The main length of a robot's forearm, between the elbow's gear case and a separate nose. 150 a year.

Datum: forearm axis, x forward from the elbow axis, z up.

- Gear case: face at x 82, bore 212, twelve M16 on a 252 circle.
- Nose: face at x 1,305, spigot 110 × 6, sixteen M12 on a 148 circle, one 10 mm pin 87 below the axis.
- A 50 mm shaft turns on the axis. At the rear it runs in an 80 × 16 bearing, with a 72 × 8 seal in front that keeps the gear case's grease out of the forearm.
- Equipment box: four M8 at x 538 and 758, y ±68, on faces at z 112.
- Load: 595 kg at x 1,840 plus a tool moment of 3,400 N m; twist up to 8,500 N m.
- Indoors, dust.

Bending rules this part, and a round tube also takes the twist well. I cast it hollow in ductile iron, on its side in sand, and machine both ends.

The tube is 200 across at x 470 with a 13 wall. There the load gives about 11,400 N m, and a section modulus of 335,000 mm³ brings that to 34 MPa. It tapers slightly towards the nose, where the wall is 12.

Behind x 470 the moment grows, so the tube swells into a 290 flange and longitudinal ribs run out from it. The flange's counterbores leave 25 of iron under the screw heads. A 10 long spigot enters the gear case and holds the bearing and seal seats in line with it.

At the front the wall turns inward to a 100 opening, 30 thick. The sixteen threads then lie within the tube's outline, with no outer flange. Two cast saddles carry the equipment box.

The model, in FreeCAD:

```python
"""Forearm."""

import math
import FreeCAD as App
import Part
from FreeCAD import Vector

FOREARM_REACH = 1840
DRAFT = 1.5
LEAD_IN = 0.8
PLAY = 0.04  # off the diameter of a spigot
HOUSED = 0.03
X, Y, Z = Vector(1, 0, 0), Vector(0, 1, 0), Vector(0, 0, 1)
FRONT = App.Rotation(Vector(1, 1, 1), 120)  # a profile's u, v and normal lie along Y, Z and X


def polar(radius, angle):
    return radius * math.cos(math.radians(angle)), radius * math.sin(math.radians(angle))


def ring(count, circle, start=None):
    start = 180 / count if start is None else start
    return [polar(circle / 2, start + 360 * k / count) for k in range(count)]


def pair(half):
    return (-half, half)


def outline(*corners):
    """A face through corners (u, v) or (u, v, radius)."""
    turns = []
    for before, corner, after in zip(corners[-1:] + corners[:-1], corners, corners[1:] + corners[:1]):
        p = Vector(corner[0], corner[1], 0)
        if len(corner) == 2:
            turns.append((p,))
            continue
        radius = corner[2]
        a = (Vector(before[0], before[1], 0) - p).normalize()
        b = (Vector(after[0], after[1], 0) - p).normalize()
        half = a.getAngle(b) / 2
        inward = (a + b).normalize()
        reach = radius / math.tan(half)
        turns.append((p + a * reach, p + inward * (radius / math.sin(half) - radius), p + b * reach))
    edges = []
    for turn, following in zip(turns, turns[1:] + turns[:1]):
        if len(turn) == 3:
            edges.append(Part.Arc(*turn).toShape())
        edges.append(Part.LineSegment(turn[-1], following[0]).toShape())
    return Part.Face(Part.Wire(edges))


def oblong(width, height, radius, u=0, v=0):
    return outline(*[(u + i * width / 2, v + j * height / 2, radius) for i, j in ((-1, -1), (1, -1), (1, 1), (-1, 1))])


def spun(*corners):
    """A body of revolution through (radius, height) about the X axis."""
    return outline(*[(c[1], c[0]) + tuple(c[2:]) for c in corners]).revolve(Vector(), X, 360)


def blend(radius, casting, bodies):
    """Adds bosses or ribs to a casting, with a fillet round their foot."""
    joined = casting.fuse(bodies).removeSplitter()
    sides = (casting, Part.makeCompound(bodies))
    foot = []
    for e in joined.Edges:
        middle = Part.Vertex(e.valueAt(sum(e.ParameterRange) / 2))
        # the foot runs where the casting and the new bodies meet
        if all(side.distToShape(middle)[0] < 1e-3 for side in sides):
            foot.append(e)
    return joined.makeFillet(radius, foot)


def bored(d, face, end):
    """The tool for a bore along X from a face, with a lead-in."""
    r, way = d / 2, 1 if end > face else -1
    return spun((0, face - 0.5 * way), (r + LEAD_IN, face - 0.5 * way), (r + LEAD_IN, face),
                (r, face + LEAD_IN * way), (r, end), (0, end))


FOREARM_ROOT = 82
ROOT_FLANGE = 290
ROOT_BORE = 212
FOREARM_D, FOREARM_BORE = 200, 174
J4_FACE = FOREARM_REACH - 400
NOSE_JOINT, NOSE_SPIGOT = J4_FACE - 135, 6  # the nose is a casting of its own, since no machine takes the whole forearm on end
ROOT_SPIGOT = FOREARM_ROOT - 10
ROOT_BEARING, ROOT_CORE = (50, 80, 16), 62
FOREARM_EDGE = ((0, FOREARM_ROOT), (ROOT_FLANGE / 2 - 6, FOREARM_ROOT), (ROOT_FLANGE / 2, FOREARM_ROOT + 4), (ROOT_FLANGE / 2, FOREARM_ROOT + 24, 4), (106, FOREARM_ROOT + 36, 8), (FOREARM_D / 2, 470, 200),
                (FOREARM_D / 2 - 2, NOSE_JOINT), (0, NOSE_JOINT))
RIB_END, RIB_THICK, RIB_LEVELS = 470, 16, ((0, 140, 96), (61, 126, 72), (-61, 126, 72))  # height, reach at the root and at the end
BOX_X, SADDLE_PITCH, SADDLE_TOP, SADDLE_HALF = 620, 220, 112, 92
SADDLE_X = BOX_X + 28
ROOT_SEAL = (50, 72, 8)  # shuts the elbow's gear case off from the forearm


def level_rib(z, root, end):
    sections = []
    for x, reach in ((FOREARM_ROOT + 20, root), (RIB_END, end)):
        section = outline((-reach, -5, 4), (0, -12), (reach, -5, 4), (reach, 5, 4), (0, 12), (-reach, 5, 4))
        section.Placement = App.Placement(Vector(x, 0, z), FRONT)
        sections.append(section.OuterWire)
    return Part.makeLoft(sections, True, False)


def upright_ribs():
    """Ribs above and below the tube, drafted both ways from the parting plane, their outer edges rounded."""
    half = RIB_THICK / 2
    drop = half * math.tan(math.radians(DRAFT))
    start, end = Vector(FOREARM_ROOT + 20, 0, 140), Vector(RIB_END, 0, 96)
    crest = end - start
    slope = math.degrees(math.atan2(-crest.z, crest.x))
    section = outline((-half, -60), (half, -60), (half, -drop, 4), (0, 0), (-half, -drop, 4))
    section.Placement = App.Placement(start, App.Rotation(Y, slope) * FRONT)
    rib = section.extrude(crest)
    return [rib, rib.mirror(Vector(), Z)]


def belly_pad():
    """A cast prism that narrows both ways from the parting plane, its outer edges rounded."""
    height = 66
    inset = height * math.tan(math.radians(DRAFT))
    root = oblong(190, 60, 10, 718, -82).OuterWire
    top = oblong(190 - 2 * inset, 60 - 2 * inset, 10 - inset, 718, -82).OuterWire.translated(Vector(0, 0, height))
    half = Part.makeLoft([root, top], True, True)
    half = half.makeFillet(6, [e for e in half.Edges if e.CenterOfMass.z > height - 0.01])
    pad = half.fuse(half.mirror(Vector(), Z)).removeSplitter()
    return pad.rotated(Vector(), X, 90)


def band_edge(x):
    """The tube's outline over a saddle band, with a fillet at each foot."""
    fall = 2 / (NOSE_JOINT - 470)  # of the tube's radius along its length
    near = (FOREARM_D / 2 - fall * (x - 15 - 470) - 98) / (1 + fall)
    far = (FOREARM_D / 2 - fall * (x + 15 - 470) - 98) / (1 - fall)
    return ((98 + near, x - 15 + near, 12), (104, x - 9, 3), (104, x + 9, 3), (98 + far, x + 15 - far, 12))


def forearm_skin():
    first, second = [SADDLE_X + x for x in pair(SADDLE_PITCH / 2)]
    skin = spun(*FOREARM_EDGE[:-2], *band_edge(second), *FOREARM_EDGE[-2:])
    skin = skin.fuse([level_rib(*level) for level in RIB_LEVELS]).removeSplitter()
    skin = blend(5, skin, upright_ribs())
    band = spun((0, -15), (98, -15), (104, -9, 3), (104, 9, 3), (98, 15), (0, 15))
    skin = blend(12, skin, [band.translated(Vector(first, 0, 0))])
    return skin.fuse(belly_pad()).removeSplitter()


def saddles():
    """Two pads for the equipment box."""
    plan = outline((0, -SADDLE_HALF), (13, -SADDLE_HALF, 6), (17, 0), (13, SADDLE_HALF, 6), (-13, SADDLE_HALF, 6), (-17, 0), (-13, -SADDLE_HALF, 6))
    pad = plan.extrude(Vector(0, 0, SADDLE_TOP - 20))
    return [pad.translated(Vector(SADDLE_X + x, 0, 20)) for x in pair(SADDLE_PITCH / 2)]


def forearm_room():
    return spun((0, ROOT_SPIGOT - 10), (ROOT_CORE / 2, ROOT_SPIGOT - 10), (ROOT_CORE / 2, FOREARM_ROOT + 21), (FOREARM_BORE / 2, FOREARM_ROOT + 21, 12),
                (FOREARM_BORE / 2 - 1, NOSE_JOINT - 30, 5), (50, NOSE_JOINT - 30), (50, NOSE_JOINT + 10), (0, NOSE_JOINT + 10))


spigot_r = (ROOT_BORE - PLAY) / 2
spigot = spun((0, ROOT_SPIGOT), (spigot_r - LEAD_IN, ROOT_SPIGOT), (spigot_r, ROOT_SPIGOT + LEAD_IN),
              (spigot_r, FOREARM_ROOT + 2 - LEAD_IN), (spigot_r - LEAD_IN, FOREARM_ROOT + 2), (0, FOREARM_ROOT + 2))

forearm = forearm_skin()
forearm = forearm.fuse(saddles()).removeSplitter()
forearm = forearm.fuse(spigot).removeSplitter()
forearm = forearm.cut(forearm_room())

# bearing and seal seats in the root
seat_end = ROOT_SPIGOT + ROOT_BEARING[2]
forearm = forearm.cut(bored(ROOT_BEARING[1] - HOUSED, ROOT_SPIGOT, seat_end))
forearm = forearm.cut(bored(ROOT_SEAL[1], seat_end, seat_end + ROOT_SEAL[2] + 2))

# counterbored M16 clearance holes in the root flange
back = FOREARM_ROOT + 36
root_hole = spun((0, back + 0.5), (13, back + 0.5), (13, back - 11), (17.5 / 2, back - 11), (17.5 / 2, back - 36.5), (0, back - 36.5))
forearm = forearm.cut([root_hole.translated(Vector(0, y, z)) for y, z in ring(12, 252, -75)])

# pilot bore, M12 threads and dowel hole for the nose
forearm = forearm.cut(bored(110, NOSE_JOINT, NOSE_JOINT - NOSE_SPIGOT - 1))
forearm = forearm.cut([Part.makeCylinder(6, 31, Vector(NOSE_JOINT - 30.5, y, z), X) for y, z in ring(16, 148)])
dowel_hole = spun((0, 0.5), (5, 0.5), (5, -15), (0, -18))
forearm = forearm.cut(dowel_hole.translated(Vector(NOSE_JOINT, 0, -87)))  # a diamond pin clocks the nose; its 16 screws at 65 kN grip with 11,500 N m

# M8 threads in the saddles
saddle_tap = spun((0, 0.5), (4, 0.5), (4, -16), (3.4, -16), (3.4, -19.75), (0, -19.75 - 0.6 * 3.4)).rotated(Vector(), Y, -90)
forearm = forearm.cut([saddle_tap.translated(Vector(SADDLE_X + x, y, SADDLE_TOP)) for x in pair(SADDLE_PITCH / 2) for y in pair(68)])

result = forearm.removeSplitter()
Part.show(result)
```
